Between a robot wrist's housing and its plastic cap, this piece keeps out dust and splashes, and must do so again after the cap has been off for service. The housing's rim is the end of a 76 mm round barrel cut 22° off square, about 2.7 mm wide at its high side and 3.2 mm at its low side; the cap stops 2.0 mm above the rim, held by only three M3 screws, and has a lip all round whose inner face lies 37.65 mm from the barrel's axis. The closing force must stay low enough not to bend the cap, and 9,000 pieces are needed a year.

Three screws and a plastic cap call for something soft, so this is closed-cell foam. A 3 mm sheet squeezed to 2.0 mm gives up a third of its thickness, which takes up unevenness between the screws.

The slanted cut makes the rim an ellipse. A ring that follows it is 75 mm wide and 75 / cos 22° = 80.9 mm long; a round ring would miss the rim at both ends. Centred on the barrel, its outside would lie 0.5 mm within the barrel's edge and, down at the rim, 0.15 mm within the cap's lip.

At the low end that is too little. The foam stands square to the slanted rim, but the cap comes down along the barrel's axis. The foam's top edge therefore leans out by 3 × sin 22° = 1.1 mm. On a centred ring 80.9 mm long, the lip would land on 1.0 mm of the foam. The outside is therefore only 79.6 mm long, with the opening left at 69 / cos 22° = 74.4 mm, and the ring is stuck on 0.6 mm toward the high side. Both ends then clear the lip by about 0.15 mm; partway between the ends and the sides, the lip just brushes the foam.

The band is 3 mm wide at the sides and 2.6 mm at the long ends. It overhangs the rim inward by up to 0.9 mm, where nothing touches it. Flat rings like this are die cut from self-adhesive sheet, and the adhesive keeps them on the rim when the cap comes off.

The model, in build123d:

```python
"""Small gasket."""

import math
from types import SimpleNamespace as Sizes
from build123d import *

WRIST_STEP = 94.65  # axis 4 to axis 6
SHOULDER_STEP = 135.85  # upper arm beside axis 1
LARGE = Sizes(
    name="Large",
    seam=58, barrel=59, out=65.35, port=SHOULDER_STEP - 65.35, mouth=-59,  # radii; output face, port face, open end
    rim=41.5, slope=18,  # the slanted face under the cap
    crotch=0.6, brow=2, flare=26,  # how far the port's blend runs onto the barrel: below, above, at the sides
    dome=[(58.8, 24.2, 62.4), (57, 44, 66.5), (54.5, 57, 68), (54, 57, 68.5), (32, 62.5, 67.5), (6, 65.2, 66)],  # radius, height at the back, at the port
    posts={45: 14, 135: 8, 225: 8, 315: 14}, post_r=49,  # cap screws: angle and length of the standoff under each
    stands=(33, 123, 213, 303),  # the plate has standoffs of its own, and stays put when the board is changed
    bolt=4, bolts=12, bolt_r=51, lip=2.5,  # coupling
    bolt_len=10, bolt_thread=9, pilot=46.5, hub=5, twist=10, keyhole=8.5, key_len=12,  # keyholes and pilot
    wall=4.4, bulkhead=6, window=(18, -10, 34),  # casting; cable window: width, from, to
    gear_size=25, gear_r=55, gear_len=34, ring_len=24, spline_r=42.5, flex_r=31.5,  # hat-type strain wave unit
    fixes=12, fix_r=51, fix_len=30, outs=16, out_r=38.5, out_len=12, oring=(67, 1.5),  # its screws and seal
    stator_r=38, gap_r=22, stack=22, turns=4, kt=0.135, amps=(11, 16),  # frameless motor: N m/A; steady and peak current
    bearing=(25, 37, 7), shoulder_r=14, shaft_bore=19.5, tube=(18, 15), tube_bearing=(17, 23, 4),
    clutch=(25.5, 32, 380), star=(17, 7), circlip=(23.9, 1.2, 3, 4.4),  # bore, outside, newtons; radius and width of an arm's root; groove, thickness, back, lug
    v_ring=("V-25A", 4, 4.7, 6),  # type, section, width of the body, fitted width
    solenoid_r=32, star_arms=6, wheel_r=22, magnet_r=14, board_r=53,  # brake, encoders, board
    motor_at=165, brake_at=245, wheel_at=200, magnet_at=335, pad=(32, 115, 18, 26),  # angles; gap pad: radius, angle, size
    sockets=dict(J1=(0, -29, 90), J2=(25, 16, 326), J3=(0, 14, 90), J4=(36, -6, 0), J6=(-22, -15, 245)), motor_r=32, reader_r=42, bulk=[(8, 34), (22, -30)],  # x, y, facing
    grams=dict(gear=1310, stator=560, rotor=140), rated=108, peak=150,  # N m: the gear's average limit, and the joint's most
)
SMALL = Sizes(
    name="Small",
    seam=37.5, barrel=38, out=47, port=WRIST_STEP - 47, mouth=-41.5,
    rim=23.5, slope=22,
    crotch=3, brow=0.8, flare=17,
    dome=[(37.9, 10, 40.6), (36.2, 38, 46), (34.5, 56, 51), (36, 53, 53.5), (23, 55.4, 55.4), (6, 55.5, 55.5)],
    posts={60: 12, 180: 12, 300: 12}, post_r=29,
    stands=(45, 165, 285),
    bolt=3, bolts=10, bolt_r=32.25, lip=2,
    bolt_len=8, bolt_thread=7.5, pilot=29, hub=4, twist=12, keyhole=6.5, key_len=10,
    wall=3.6, bulkhead=5, window=(14, -8, 22),
    gear_size=14, gear_r=35, gear_len=23.5, ring_len=15.5, spline_r=25, flex_r=18,
    fixes=8, fix_r=32, fix_len=20, outs=8, out_r=22, out_len=10, oring=(38, 0.8),
    stator_r=25, gap_r=15, stack=10, turns=3.5, kt=0.09, amps=(1.8, 4.5),
    bearing=(17, 26, 5), shoulder_r=9.5, shaft_bore=13.2, tube=(12.5, 10), tube_bearing=(12, 18, 4),
    clutch=(17.5, 23, 80), star=(12.5, 4.5), circlip=(16.2, 1, 2.3, 3.8),
    v_ring=("V-16A", 3, 3.4, 4.5),
    solenoid_r=20.5, star_arms=5, wheel_r=15, magnet_r=10.5, board_r=33,
    motor_at=132, brake_at=243, wheel_at=210, magnet_at=330, pad=(19, 172, 10, 14),
    sockets=dict(J1=(4, -23.5, 100), J2=(8.5, 16.5, 322), J3=(-1, 12.5, 90), J4=(18, -1.5, 0), J6=(-8, -6.5, 220)), motor_r=19, reader_r=23.5, bulk=[(-1, 24)],
    grams=dict(gear=410, stator=120, rotor=32), rated=11, peak=28,
)
STAR_Z = 1
STAR_T = 1.5
FRICTION_CORD = 1
PLATE_Z = 12
PLATE_H = 8
SHIELD_H = 9
ROD_OFFSET = 2.5
GASKET_T = 3
GASKET_W = 3
GASKET_INSET = 0.5
GASKET_TRIM = 0.65  # off each long end: the foam leans out under the cap's lip; the ring is stuck on 0.6 toward the high side
SLIDE_T, SLIDE_PLAY, BAND_T, BAND_REBATE = 0.8, 1, 1.2, 0.4
for j in (LARGE, SMALL):
    j.gear = j.hub - j.out  # face of the circular spline
    j.seat = j.gear + j.gear_len  # underside of the bulkhead
    j.floor = j.seat + j.bulkhead
    j.iron = j.floor + 1 + j.turns  # underside of the stator's stack
    j.plug = j.iron + j.stack + j.turns + 1  # underside of the motor shield
    j.top = j.plug + SHIELD_H
    j.sleeve = j.plug + j.bearing[2] - 2
    j.plate = j.top + PLATE_Z
    j.board = j.plate + PLATE_H
    j.spline_len = j.gear_len - j.ring_len + 2
    j.band_z = j.lip - BAND_REBATE
    j.band_h = j.out + j.mouth - j.band_z
    j.slide_h = j.band_h - SLIDE_PLAY
    j.slide_r = j.seam - BAND_T - SLIDE_T
    j.journal = j.bearing[0] / 2
    j.boss_r = j.tube_bearing[0] / 2 + 3  # round the cable tube's foot
    j.lip_r = j.bearing[1] / 2 - 1.5
    j.pin_r = j.solenoid_r - ROD_OFFSET
    j.groove = j.top + STAR_Z + STAR_T / 2  # an O-ring centres the brake star
    j.friction_ring = (j.bearing[0] - 1.5, FRICTION_CORD)
    j.notch_r = j.board_r - 5.5
    j.grommet_r = j.board_r - 3


def sin(a):
    return math.sin(math.radians(a))


def cos(a):
    return math.cos(math.radians(a))


def polar(r, a, aside=0):
    return (r * cos(a) - aside * sin(a), r * sin(a) + aside * cos(a))


for j in (LARGE, SMALL):
    j.sockets |= {ref: (*polar(r, a), a) for ref, r, a in (("J5", j.motor_r, j.motor_at), ("J7", j.reader_r, j.wheel_at), ("J8", j.reader_r, j.magnet_at))}
j = SMALL

r = j.barrel - GASKET_INSET
with BuildPart() as part:
    with BuildSketch():
        Ellipse(r / cos(j.slope) - GASKET_TRIM, r)
        Ellipse((r - GASKET_W) / cos(j.slope), r - GASKET_W, mode=Mode.SUBTRACT)
    extrude(amount=GASKET_T)

result = part.part
```
